In a motor stator, each slot needs a lining that keeps 90 turns of enamelled wire, fed from a 300 V bus, off the earthed steel; 18 slots a motor make 27,000 linings a year. The stack is 54 mm long; measured from the motor's axis, the slot runs from 26 to 34.6 mm, widens from 6.7 mm to a round bottom of 4.1 mm radius, and opens inward through a 2 mm mouth. Wires are drawn in, a U-shaped wedge follows behind them in the same stroke and closes the top with legs reaching down to 29 mm, and the winding runs at 121 °C, with a cut-out at 145 °C.

Drawing in the coils drags wire over the sheet's edges, so the lining must be tough as well as insulating. I use 0.25 mm insulating laminate with a PET core, of class F (155 °C), which stays above the 145 °C cut-out. Thicker sheet would take room from the copper.

Blanks are cut on a steel-rule die and folded hot over a former of the slot's shape. They then keep the round bottom and lie within 0.02 mm of the steel.

The lining is 60 mm long, so 3 mm stands out at each end, where wires bend over the stack's sharp edge. It stays open toward the bore to let the wires in. Its edges stop at 26.3 mm, and the wedge's legs lap them by 2.7 mm, which leaves no straight path from wire to steel.

CAD program (build123d, mm):

```python
"""Slot liner."""

import math
from build123d import *

SLOTS = 18
SHEET_T, STACK_COUNT = 0.5, 108
STACK_L = SHEET_T * STACK_COUNT
SLOT_TOP = 26
SLOT_FLOOR = 34.6
TOOTH_W = 2.4
LINER_T = 0.25
LINER_CUFF = 3
LINER_PLAY = 0.02


def tan(degrees):
    return math.tan(math.radians(degrees))


def polar(r, angle, z=0):
    return Vector(r * math.cos(math.radians(angle)), r * math.sin(math.radians(angle)), z)


def slot_half_width(x, tooth):
    return x * tan(180 / SLOTS) - tooth / 2 / math.cos(math.pi / SLOTS)


def slot_floor_radius(floor, tooth):
    flank = math.sin(math.pi / SLOTS)
    return (floor * flank - tooth / 2) / (1 + flank)


def slot_outline(top, floor, tooth, inset=0):
    """One round-bottomed slot on the x axis, between teeth with parallel flanks; inset gives what lies inside it."""
    floor, tooth = floor - inset, tooth + 2 * inset
    radius, half = slot_floor_radius(floor, tooth), slot_half_width(top, tooth)
    left, right = (Vector(floor - radius, 0) + polar(radius, side * (90 + 180 / SLOTS)) for side in (-1, 1))
    with BuildSketch() as slot:
        with BuildLine():
            Polyline(right, (top, half), (top, -half), left)
            ThreePointArc(left, (floor, 0), right)
        make_face()
    return slot.sketch


STATOR_SLOT = (SLOT_FLOOR, TOOTH_W)
LINER_TOP, LINER_L = SLOT_TOP + 0.3, STACK_L + 2 * LINER_CUFF

with BuildPart() as liner:
    extrude(slot_outline(LINER_TOP, *STATOR_SLOT, LINER_PLAY), amount=LINER_L)
    extrude(slot_outline(SLOT_TOP, *STATOR_SLOT, LINER_PLAY + LINER_T), amount=LINER_L, mode=Mode.SUBTRACT)

result = liner.part
```
